- A servo motor's stator has nine teeth, each wound with its own coil. This part covers one end of the stack, so that the wire never touches iron and has a smooth bend to lie on. The same part serves both ends.
- Datum: the stack's end face and axis, mm.
- Teeth: 5.5 wide; slots from radius 15.2 to 21.6. Slot liners of 0.25 film stand 3 out of the stack.
- Coils fill the slots from radius 15.7 outward. Heads and temperature sensors reach 13.8 from the stack.
- Inside: a 28 rotor must pass. Outside: a housing bore of 50.
- At the rear a circuit board rests 15 from the stack, with two 1.7 holes on a 46 circle at 10° and 170°; leads come through it over five of the other teeth.
- Winding tension; 130 °C in service; varnish.
- 1,600 a year.

It has to stay stiff and insulating at 130 °C and be thin in places, so I mould it in PPS-GF40. The mould parts at the face that lies on the stack, and ring, fences and pegs have draft.

Each tooth gets a saddle with a round top, 5.5 mm wide and 6 mm high, so the wire bends round a 2.75 mm radius and not over an edge. The saddles are hollowed from below to keep the section even. A fence toward the bore, 9 mm high, stops the turns from sliding into the rotor. Its inner face is 14.6 mm from the axis, 0.6 mm clear of the rotor.

An outer ring, 48.6 mm across, backs the coils and carries the board at 15 mm, clear of the sensors. Two 1.5 mm pegs locate the board. Over the other seven teeth the ring is notched, 5 mm wide, for the leads. The liners' ends locate the part on the stack.

The part in FreeCAD (millimetres):

```python
"""End insulator. The liners' ends locate it on the stack; its pegs locate the connection board, and its notches clear the leads."""

import math
import FreeCAD as App
import Part
from FreeCAD import Vector

LEAD = 0.5  # how far each saddle runs into the outer ring
SLOTS = 9
TOOTH_W = 5.5
SLOT_TOP = 15.2
SLOT_BOTTOM = 21.6
LINER_T = 0.25
LINER_OVER = 3
INSULATOR_D, INSULATOR_H, NOTCH_W, NOTCH_H, FENCE_T, FENCE_W, FENCE_H = 48.6, 15, 5, 2.5, 1.1, 5, 9
CAP_CORE, PEG_D, PEG_H, PEG_PCD, MOULD_DRAFT = (2.8, 4.4, 4), 1.5, 2.5, 46, 0.6
PEG_TEETH = (2, 7)


def polar(radius, angle):
    return radius * math.cos(math.radians(angle)), radius * math.sin(math.radians(angle))


def over_tooth(radius, tooth):
    return polar(radius, 90 + tooth * 360 / SLOTS)


SLOT_PITCH = 360 / SLOTS
PEGS = [over_tooth(PEG_PCD / 2, tooth) for tooth in PEG_TEETH]
CAP_H = LINER_OVER + LINER_T + TOOTH_W / 2
ORIGIN, UP = Vector(0, 0, 0), Vector(0, 0, 1)


def draft(height, angle=MOULD_DRAFT):
    return height * math.tan(math.radians(angle))


def rectangle(width, length, y, z):
    a, b = width / 2, length / 2
    return Part.makePolygon([Vector(-a, y - b, z), Vector(a, y - b, z), Vector(a, y + b, z), Vector(-a, y + b, z), Vector(-a, y - b, z)])


def rounded_rectangle(width, length, radius, y, z):
    a, b = width / 2 - radius, length / 2 - radius
    corners = [(a, y - b, -90), (a, y + b, 0), (-a, y + b, 90), (-a, y - b, 180)]
    arcs = []
    for cx, cy, start in corners:
        points = []
        for angle in (start, start + 45, start + 90):
            dx, dy = polar(radius, angle)
            points.append(Vector(cx + dx, cy + dy, z))
        arcs.append(points)
    edges = []
    for i, points in enumerate(arcs):
        edges.append(Part.Arc(*points).toShape())
        edges.append(Part.LineSegment(points[2], arcs[(i + 1) % 4][0]).toShape())
    return Part.Wire(edges)


def slot_polygon(apothem, z):
    radius = apothem / math.cos(math.radians(SLOT_PITCH / 2))
    points = [Vector(*over_tooth(radius, i + 0.5), z) for i in range(SLOTS)]
    return Part.makePolygon(points + points[:1])


def tooth_cap():
    """What covers one tooth's end: a rounded saddle for the coil, and between the liners' lips a fence toward the rotor."""
    fence = SLOT_TOP + 2 * LINER_T - FENCE_T / 2
    lean = draft(CAP_H - TOOTH_W / 2)
    left = Vector(lean - TOOTH_W / 2, fence, CAP_H - TOOTH_W / 2)
    right = Vector(TOOTH_W / 2 - lean, fence, CAP_H - TOOTH_W / 2)
    sides = Part.makePolygon([left, Vector(-TOOTH_W / 2, fence, 0), Vector(TOOTH_W / 2, fence, 0), right])
    arc = Part.Arc(right, Vector(0, fence, CAP_H - lean), left).toShape()
    saddle = Part.Face(Part.Wire(sides.Edges + [arc])).extrude(Vector(0, SLOT_BOTTOM + LEAD - fence, 0))

    inset = 2 * draft(FENCE_H)
    wall = Part.makeLoft([
        rectangle(FENCE_W, FENCE_T, fence, 0),
        rectangle(FENCE_W - inset, FENCE_T - inset, fence, FENCE_H),
    ], True, True)

    width, length, height = CAP_CORE
    middle = (SLOT_TOP + SLOT_BOTTOM) / 2
    inset = draft(height, 2)
    core = Part.makeLoft([
        rounded_rectangle(width, length, 0.8, middle, 0),
        rounded_rectangle(width - 2 * inset, length - 2 * inset, 0.8 - inset, middle, height),
    ], True, True)
    return saddle.fuse(wall).removeSplitter().cut(core)


part = Part.makeCone(INSULATOR_D / 2, INSULATOR_D / 2 - draft(INSULATOR_H), INSULATOR_H)
part = part.cut(Part.makeLoft([
    slot_polygon(SLOT_BOTTOM, 0),
    slot_polygon(SLOT_BOTTOM + draft(INSULATOR_H), INSULATOR_H),
], True, True))

cap = tooth_cap()
part = part.multiFuse([cap.rotated(ORIGIN, UP, tooth * SLOT_PITCH) for tooth in range(SLOTS)]).removeSplitter()

notch = Part.makeBox(NOTCH_W, NOTCH_W, 2 * NOTCH_H, Vector(-NOTCH_W / 2, PEG_PCD / 2 - NOTCH_W / 2, INSULATOR_H - NOTCH_H))
part = part.cut([notch.rotated(ORIGIN, UP, tooth * SLOT_PITCH) for tooth in range(SLOTS) if tooth not in PEG_TEETH])

pegs = [Part.makeCone(PEG_D / 2, PEG_D / 2 - draft(PEG_H), PEG_H, Vector(x, y, INSULATOR_H)) for x, y in PEGS]
result = part.multiFuse(pegs).removeSplitter()
Part.show(result)
```
